- This is the outer half of a two-piece wheel for a 4.00-8 tyre with inner tube, on the driven wheel of an outdoor robot.
- Datum: the tyre's middle plane, z outward.
- Tyre: bead seat 203 mm in diameter, bead's outer face at z = 35.
- Hub: flat face at z = 26, 84 mm in diameter, with four M8 threads on a 66 mm circle.
- Inner half: meets this one at z = 24, centres on 196 mm, and is held by five M6 screws on a 170 mm circle, put in from inboard.
- The tube's 7 mm valve stem comes through the bead seat at z = 28, midway between two of those screws.
- A cap with a 32 mm spigot and 4 mm height closes the middle; nothing may pass z = 50.
- Loads: 2.5 kN radial in a shock, 60 Nm drive torque.
- Two a year.

Two pieces a year pay for no casting pattern, so I turn the rim from a 6061-T6 billet and mill the openings.

Five spokes match the five joint screws: each M6 thread sits in solid metal behind a spoke, and the valve comes out in a window where a pump can reach it. The spokes are 45 mm wide and about 20 mm thick beside the hub. If one spoke took the whole 2.5 kN at its 35 mm offset from the tyre's middle, it would see 87 Nm, or about 29 MPa. The window corners at the hub have an 18 mm radius.

A recess 2 mm deep fits over the 84 mm hub and centres the wheel, so the bolts only clamp. Their heads are sunk, with 11 mm of metal beneath. The bead seat has no notch for the valve. At the brief's z = 28 the stem would begin 3.5 mm in from the bead's outer face, where a bead about 10 mm wide has to sit, so the bead would land on the stem and pinch the tube. I ask the inner half's designer for a 9 mm valve hole at z = 8 instead, with a 24 mm wide gap in the web, in line with the window, for the valve and the pump. The hole then ends at z = 12.5, and the bead begins at about z = 25. This doesn't meet the brief's z = 28, so the lead engineer has to accept the new place before the rims are made. The crown ends at z = 46, which leaves exactly the cap's 4 mm.

The part in build123d (millimetres):

```python
"""Front rim."""

import functools
import math
from build123d import *

FRONT = dict(r=196, wide=100, y=305, inch=8, seat=101.5, flange=111, bead=35, back=26, crown=46, spoke=45, root=18, blocks=44, hub=42, split=170)
SPOKES = 5
RIM_WALL = 3.5
RIM_LIP = 4
RIM_BORE = 32
CAP_D = 42
RIM_WEB, RIM_PILOT = 7, 2  # the inner half of each rim is screwed to the spokes
WHEEL_PCD = 66
WHEEL_SEAT = 37
PITCH = {2: 0.4, 3: 0.5, 4: 0.7, 5: 0.8, 6: 1, 8: 1.25, 12: 1.75, 16: 2, 25: 1.5}
CLEAR = {2: 2.4, 3: 3.4, 4: 4.5, 5: 5.5, 6: 6.6, 8: 9}
HIGH = (Align.CENTER, Align.CENTER, Align.MAX)
FLIP = Rot(180, 0, 0)


def circle_of(count, d, start=0, z=0):
    return [Rot(0, 0, start + 360 * k / count) * Pos(d / 2, 0, z) for k in range(count)]


def under(places):
    return [place * FLIP for place in places]


def within(frame, places):
    return [frame * place for place in places]


def drill(places, d, deep):
    with Locations(*places):
        Cylinder(d / 2, deep, align=HIGH, mode=Mode.SUBTRACT)


def tap(places, d, deep):
    """A blind thread, its core hole three pitches deeper."""
    drill(places, d, deep)
    drill(places, d - PITCH[d], deep + 3 * PITCH[d])


def turn(points, mode=Mode.ADD):
    """Revolves the half section (r, z) about z; a third number is the radius of the arc that leads to that point."""
    with BuildSketch(Plane.XZ, mode=Mode.PRIVATE) as sketch:
        with BuildLine():
            for a, b in zip(points, [*points[1:], points[0]]):
                RadiusArc(a[:2], b[:2], b[2]) if len(b) > 2 else Line(a[:2], b)
        make_face()
    revolve(sketch.sketch, Axis.Z, mode=mode)


WHEEL_BOLTS = circle_of(4, WHEEL_PCD, 10, WHEEL_SEAT)


def rim_screws(w):
    return under(circle_of(SPOKES, w["split"], 0, w["back"] - 2 - RIM_WEB))


def rim(w):
    """The outer half of a split rim, with a crowned five-spoke face; the valve comes through the inner half."""
    inside, edge, bore, split_z = w["seat"] - RIM_WALL, w["bead"] + RIM_LIP, RIM_BORE / 2, w["back"] - 2
    turn([(inside + 0.3, split_z - RIM_PILOT), (w["seat"] - 1.2, split_z - RIM_PILOT), (w["seat"], split_z + 1), (w["seat"], w["bead"]), (w["flange"], w["bead"]),
          (w["flange"], edge - 1), (w["flange"] - 1, edge), (inside + 3, edge), (inside + 2, edge + 1), (CAP_D / 2 + 2, w["crown"], -6 * inside), (bore + 0.5, w["crown"]), (bore, w["crown"] - 0.5),
          (bore, w["back"] + 0.5), (bore + 0.5, w["back"]), (w["hub"], w["back"]), (w["hub"], w["back"] - 1.5), (w["hub"] + 0.5, split_z), (inside, split_z), (inside, split_z - RIM_PILOT + 0.3)])
    with BuildSketch(Plane.XY.offset(w["back"] - 3), mode=Mode.PRIVATE) as windows:
        Circle(inside - 0.5)
        with PolarLocations(0, SPOKES):
            Rectangle(w["flange"], w["spoke"], align=(Align.MIN, Align.CENTER), mode=Mode.SUBTRACT)
        fillet([v for v in windows.vertices() if math.hypot(v.X, v.Y) < inside / 2], w["root"])
        fillet([v for v in windows.vertices() if math.hypot(v.X, v.Y) > inside - 1], 5.5)
    extrude(windows.sketch, amount=w["crown"], mode=Mode.SUBTRACT)
    tap(within(Pos(0, 0, RIM_WEB), rim_screws(w)), 6, 11)


@functools.cache
def make_front_rim():
    with BuildPart() as piece:
        rim(FRONT)
        drill(WHEEL_BOLTS, CLEAR[8], 20)
        drill(within(Pos(0, 0, 15), WHEEL_BOLTS), 15, 15)
    return piece.part


result = make_front_rim()
```
